Two neighbouring steel covers on an instrument must be joined electrically, although the upper one is often lifted off. Three of these contacts, 31.3 mm apart in a row, bridge the gap.

- Each sits on the flat, painted top of the lower cover, at an M3 nut that is pressed into the sheet from below and doesn't stand above the surface.
- The upper cover's underside is 6.0 to 6.8 mm above that surface.
- Contact force of at least 2 N each at the widest gap.
- No lasting set at the narrowest gap, and 1.5 mm of travel available for careless fitting.
- No edge that catches the upper cover.
- Bare metal contact for the life of the instrument, indoors at 5 to 40 °C.
- 600 a year.

Stainless 301 strip is springy and needs no plating, so the contact stays bare. The blank is laser-cut, 6 mm wide and 0.3 mm thick, and formed over mandrels. Inside bend radii are 1.5 mm, five times the thickness, so that the hard strip doesn't crack.

A flat foot with a 3.4 mm hole takes the screw. The foot rests on paint, so the current passes through the screw and the pressed-in nut to the lower cover. From the foot an arm rises at about 45° to a rounded crown 7.2 mm high, then turns down to a toe about 3 mm above the surface. The crown slides under the upper cover without catching, and the toe lands after about 2 mm of travel.

The gap presses the crown by 0.4 to 1.2 mm. At an estimated 7 N per mm that gives 2.8 to 8.4 N. The worst bending stress, where the foot's bend begins, is 8.4 N x 8.2 mm / 0.09 mm³ = 765 MPa, which calls for full-hard strip. Force and set are to be tested.

The part in FreeCAD (millimetres):

```python
"""Earthing spring."""

import math

import FreeCAD as App
import Part
from FreeCAD import Vector

SPRING_T = 0.3
SPRING_W = 6
SPRING_H = 8
SPRING_FOOT, SPRING_PEAK, SPRING_TOE = 12.5, 20.3, (-23.5, 3.2)
SPRING_R = 1.65  # bends, on the centreline
M3_CLEAR = 3.4


def normal(a, b):
    d = (b - a).normalize()
    return Vector(-d.z, 0, d.x)


foot = SPRING_T / 2
corners = [
    Vector(x, -SPRING_W / 2, z)
    for x, z in ((4.5, foot), (-SPRING_FOOT, foot), (-SPRING_PEAK, SPRING_H), SPRING_TOE)
]

# centreline points, each with its normal; a bend gives its start, middle and end
trace = [(corners[0], normal(corners[0], corners[1]))]
for a, p, b in zip(corners, corners[1:], corners[2:]):
    u = (a - p).normalize()
    v = (b - p).normalize()
    w = (u + v).normalize()
    half = u.getAngle(v) / 2
    setback = SPRING_R / math.tan(half)
    n1, n2 = normal(a, p), normal(p, b)
    trace += [
        (p + u * setback, n1),
        (p + w * (SPRING_R / math.sin(half) - SPRING_R), (n1 + n2).normalize()),
        (p + v * setback, n2),
    ]
trace.append((corners[-1], normal(corners[-2], corners[-1])))


def side(offset):
    q = [p + n * offset for p, n in trace]
    edges = [
        Part.LineSegment(q[0], q[1]).toShape(),
        Part.Arc(q[1], q[2], q[3]).toShape(),
        Part.LineSegment(q[3], q[4]).toShape(),
        Part.Arc(q[4], q[5], q[6]).toShape(),
        Part.LineSegment(q[6], q[7]).toShape(),
    ]
    return q[0], q[-1], edges


start1, end1, edges1 = side(foot)
start2, end2, edges2 = side(-foot)
toe_end = Part.LineSegment(end1, end2).toShape()
foot_end = Part.LineSegment(start2, start1).toShape()
outline = Part.Wire(edges1 + [toe_end] + edges2[::-1] + [foot_end])

spring = Part.Face(outline).extrude(Vector(0, SPRING_W, 0))
spring = spring.cut(Part.makeCylinder(M3_CLEAR / 2, SPRING_T))

result = spring
Part.show(result)
```
